- Needed: 50,000 a year, one in each ball transfer unit, to lock a round cap permanently into a housing bore. It is out of sight and out of reach once fitted.
- Heights are from the step at the bottom of the bore.
- Housing: bore 40 mm; groove 41.6 mm across, from 3.05 to 4.90 mm.
- Cap: outside 39.8 mm; groove 36.4 mm across at its floor, from 3.10 to 4.95 mm.
- Fitting: it is spread over the cap, closes wholly into the cap's groove to pass down the bore, then springs into the housing's groove by itself.
- Once seated it must span the seam between cap and housing, and hold 500 N pushing the cap out.
- Oily, with some water, up to 100 °C.

The ring has to open over the cap, close to pass the bore and spring out again, so it is an open coil of spring steel wire, phosphated and oiled.

The grooves overlap by 1.80 mm in height. Wire of 1.6 mm leaves 0.2 mm to snap in, and it also fits inside the cap's 1.7 mm deep groove. Seated at 20 mm centre radius, the wire has its middle on the bore's edge, so the cap's push shears it and does not wedge it inward. Over 117 mm of wire, 500 N gives 500 / (117 x 1.6) = 2.7 MPa.

The ring spans 335 degrees. Closed to 19.2 mm centre radius to pass the bore, it still has 3.7 mm between its ends, so they don't butt. It is coiled slightly larger than its seated size, to press outward. Round wire needs only coiling and cutting, with no press tool.

CAD program (build123d, mm):

```python
"""Lock ring, drawn as seated; it is coiled to a centre radius of 20.4 mm.

Z = 0 is the middle of the wire, 4 mm above the step at the bottom of the bore.
"""

from build123d import *

BORE_D = 40
WIRE_D = 1.6
RING_ANGLE = 335
BORE_GROOVE_D = BORE_D + WIRE_D  # half a wire deep: the ring cannot cam out, and the cap stays for life
RING_R = (BORE_GROOVE_D - WIRE_D) / 2

with BuildPart() as ring:
    with BuildSketch(Plane.XZ):
        with Locations((RING_R, 0)):
            Circle(WIRE_D / 2)
    revolve(revolution_arc=RING_ANGLE)

result = ring.part
```
